On the tail bulkhead of a returning spacecraft a spherical fuel tank stands half out, and it needs one cover a year against the hot wake of entry. From the bulkhead's face on the craft's axis, the tank is 524.5 mm across with its centre 3.2 out, its flange is 600 across with bolt heads up to 14.4 high, a gas valve up to 40 across ends 315.4 out, and cables of 12 and 4 mm leave the bulkhead together at x 370, y −200. The surrounding ring leaves a radius of 488 at the face and 479 at 65 out, a ring further out leaves 365, and the next module's deck lies at 350; the cover is bonded to the bulkhead and carries only its own weight, at up to 5 g.

The cover has to follow a ball, a flange and a valve, and its dome has to pass through a ring. The brim is too wide for that, so the cover goes on before the rings. One foam piece pressed in a shut mould does all of that without seams.

- The dome runs from R270 to R335. That leaves about 5 to 8 round the tank, 65 of insulation, and 15 to the next deck.
- A brim 65 thick covers the middle of the bulkhead. Its edge tapers from R482 to R474, about 5 inside the ring, and leaves the mould easily.
- A recess of R304, 20 deep, clears the flange and its bolt heads.
- A tapered bore, 46 to 44 across, clears the valve. It stops 317 out, so 18 of foam still lies over it.
- The cable hole tapers from 26.

The foam is light and cheap to form. Whether it stands the wake's heat is still to be tested.

The brim is bonded all round. Without a vent, air trapped under it at 1 bar would push on the R304 recess with up to 29 kN as the craft climbs. So a groove 10 wide and 5 deep runs in the brim's underside from the recess to the cable hole, where the air escapes past the cables. A rib in the mould forms it, and its sides taper to 9 at the floor so that it leaves the rib easily. Groove and cable hole must be kept free of adhesive when the cover is bonded on.

The model, in FreeCAD:

```python
"""Tank cover."""

import FreeCAD as App
import Part
from FreeCAD import Vector

SHEET = 4.76
HULL_DEPTH = 90
TANK_COVER_RS = 270, 335
VENT_GROOVE = 10, 5  # width and depth, in the brim's underside; kept free of adhesive
LIP_R1 = 466
TANK_BORE = 515
TANK_WALL = SHEET
TANK_RING_R = 300
TANK_R = TANK_BORE / 2 + TANK_WALL  # the tank's outside radius
UP = Vector(0, 0, 1)

BASE_CABLE_HOLE = Vector(370, -200, 0)


def tank_cover_form():
    inside, outside = TANK_COVER_RS
    brim = Part.makeCone(LIP_R1 + 16, LIP_R1 + 8, outside - inside)
    dome = Part.makeSphere(outside, Vector(0, 0, 0), UP, 0, 90, 360)
    return brim.fuse(dome).removeSplitter()


def make_tank_cover():
    """Shields the hydrazine tank, its gas valve and the middle of the bulkhead from the wake."""
    cover = tank_cover_form()
    cover = cover.cut(Part.makeSphere(TANK_COVER_RS[0], Vector(0, 0, 0), UP, -90, 90, 360))
    cover = cover.cut(Part.makeCone(TANK_RING_R + 4, TANK_RING_R + 3, 20))
    cover = cover.cut(Part.makeCone(28, 22, TANK_R + 55 - 20, Vector(0, 0, 20)))
    cover = cover.cut(Part.makeCone(13, 11, HULL_DEPTH, BASE_CABLE_HOLE))

    # the groove lets the air under the dome out through the cable hole
    hole, (width, depth) = BASE_CABLE_HOLE, VENT_GROOVE
    way = Vector(hole).normalize()
    across = UP.cross(way)
    corners = [(-width / 2, 0), (width / 2, 0), (width / 2 - 0.5, depth), (0.5 - width / 2, depth)]
    points = [way * TANK_RING_R + across * u + UP * v for u, v in corners]
    profile = Part.Face(Part.makePolygon(points + points[:1]))
    cover = cover.cut(profile.extrude(way * (hole.Length - TANK_RING_R)))
    return cover.removeSplitter()


result = make_tank_cover()
Part.show(result)
```
